- Splits a crockery cupboard into two bays, and carries the hinges of the door on its left.
- y runs back from the front edge of the cupboard's top; z runs up from its floor.
- Floor and top, 289 mm apart, are bored 12 deep for 8 × 30 dowels at y = 96, 176 and 256.
- The doors' inner faces lie at y = 28 and pass in front of the divider. A 4 mm bumper and 2 mm edging come between.
- The back panel's front face is at y = 319.6.
- Left face: hinge plate screws at y = 66; z = 47, 79, 210 and 242.
- Left face: a rail with two 8 × 30 dowels at y = 46 and 78, z = 280.
- Door: 1.4 kg, 371 wide.
- Make 400 a year; steam rises past it.

Because the doors pass in front, the divider must stop short of them: 28 plus the 4 mm bumper puts its finished front at y = 32, and the board itself starts at 34 to leave room for edging. It ends against the back panel, so it is 285.6 deep and needs no groove.

I make it from 18 mm veneered MDF, varnished. The thickness lets two neighbouring doors share its front edge, and leaves 6 mm behind the rail's 12 mm dowel holes.

The top front corner is crowded. The rearmost rail dowel ends at y = 82 and the first end dowel starts at 92, so 10 mm of board stays between them. Pilots and rail holes are routed from the left face; the 20 mm deep end holes are bored on a jig.

CAD program (OpenSCAD, mm):

```openscad
// Upper divider.

$fn = 96;

HEIGHT = 1800;
UPPER_D = 330;
UPPER_Z = 1475;
T = 18;  // oak-veneered board, its MDF moisture resistant; core and face veneers are drawn as one
BAND = 2;
PANEL = 4;
FRONT_Y = 10;
GAP = 3;
BUMPER_H = 4;
BACK_LIP = 6;
FIT = 0.4;
GROOVE_W = PANEL + FIT;
UPPER_H = HEIGHT - UPPER_Z - 2 * T;
REAR_Y = FRONT_Y + T;  // inner face of doors and fronts
DIVIDER_Y = REAR_Y + BUMPER_H;
UPPER_DOOR_H = UPPER_H - 2 * GAP;
DOWEL = [8, 30];
DOWEL_IN = 12;  // depth of a dowel's hole in a board's face
UPPER_DOWELS = [96, 176, 256];
PILOT_D = 2.5;
PILOT_DEEP = 15;
PITCH = 32;
ROW = 37;
RAIL_DOWELS = [14, 46];
STOP_RAIL_Z = UPPER_H - T / 2;
UPPER_HINGES = [60, UPPER_DOOR_H - 60];
PLATE_Y = ROW + 1;
EPS = 0.01;

function end_depth(dowel) = dowel[1] - DOWEL_IN + 2;

function back_y(depth) = depth - BACK_LIP - GROOVE_W;

module upright(front, rear, height, dowel_ys) {
    depth = end_depth(DOWEL);
    difference() {
        translate([-T / 2, front + BAND, 0])
            cube([T, rear - front - BAND, height]);
        for (y = dowel_ys) {
            translate([0, y, -EPS])
                cylinder(d = DOWEL[0], h = depth + EPS);
            translate([0, y, height - depth])
                cylinder(d = DOWEL[0], h = depth + EPS);
        }
    }
}

// blind hole in the left face
module left_hole(y, z, d, depth) {
    translate([-T / 2 - EPS, y, z])
        rotate([0, 90, 0])
            cylinder(d = d, h = depth + EPS);
}

difference() {
    upright(DIVIDER_Y, back_y(UPPER_D), UPPER_H, UPPER_DOWELS);
    for (z = UPPER_HINGES, s = [-1, 1])
        left_hole(REAR_Y + PLATE_Y, GAP + z + s * PITCH / 2, PILOT_D, PILOT_DEEP);
    for (y = RAIL_DOWELS)
        left_hole(DIVIDER_Y + y, STOP_RAIL_Z, DOWEL[0], DOWEL_IN);
}
```
